Inside a robot arm, a flat bundle of cables must be held firmly beside the moving joints, so that bending and twist never reach the plugs. The same holder serves three places.

From the middle of the holder:
- Two M4 threads, 33 mm to each side, in a casting or in posts.
- Between them the casting may be open over 52 mm, so the holder must bridge this.
- The bundle is about 31 mm wide and 9 mm high, and crosses the holder at right angles.
- A standard nylon cable tie, 3.6 mm wide, goes round bundle and holder.
- Cover bosses limit the length to 84 mm.
- Pull of the harness: taken as 50 N in any direction, repeated with each move.
- Cable jackets must not be chafed.

The arm is built 400 times a year, which makes 1,200 holders.

A flat strip with two screw holes and two slots is all the job needs. It measures 76 × 10 × 2 mm, which leaves 2.75 mm of metal beyond each 4.5 mm hole and stays within the 84 mm allowed.

The slots are centred 17 mm from the middle, so the tie comes up close beside the 31 mm bundle and cannot slide along the strip. Each is 2.4 × 4.4 mm, enough for a 3.6 mm tie.

The weakest section is at a slot, where 5.6 mm of width remains. If 50 N pulls the strip away from its screws, each slot sees 25 × 16 = 400 N mm on 3.7 mm³, or 107 MPa, about half the yield of 304 stainless.

The strip is laser cut. Its edges are then tumbled, since a sharp one would wear through a jacket that moves with every cycle. Stainless steel needs no coating that could flake off.

The model, in CadQuery:

```python
"""Tie bar."""

import cadquery as cq

CLEARANCE = {3: 3.4, 4: 4.5, 5: 5.5, 6: 6.6, 8: 9, 10: 11}
TIE_BAR, TIE_SPAN, TIE_LOOP = (76, 10, 2), 66, (33, 9.8, 3.6)  # holds the harness before a joint
size = TIE_BAR
span = TIE_SPAN
loop = TIE_LOOP
m = 4

slots = (
    cq.Workplane("XY")
    .rarray(loop[0] + 1, 1, 2, 1)
    .rect(2.4, loop[2] + 0.8)
    .extrude(size[2])
    .edges("|Z")
    .fillet(0.5)
)

bar = (
    cq.Workplane("XY")
    .box(*size, centered=(True, True, False))
    .edges("|Z")
    .fillet(3.5)
    .faces(">Z")
    .workplane(origin=(0, 0, size[2]))
    .rarray(span, 1, 2, 1)
    .hole(CLEARANCE[m])
    .cut(slots)
)

result = bar
```
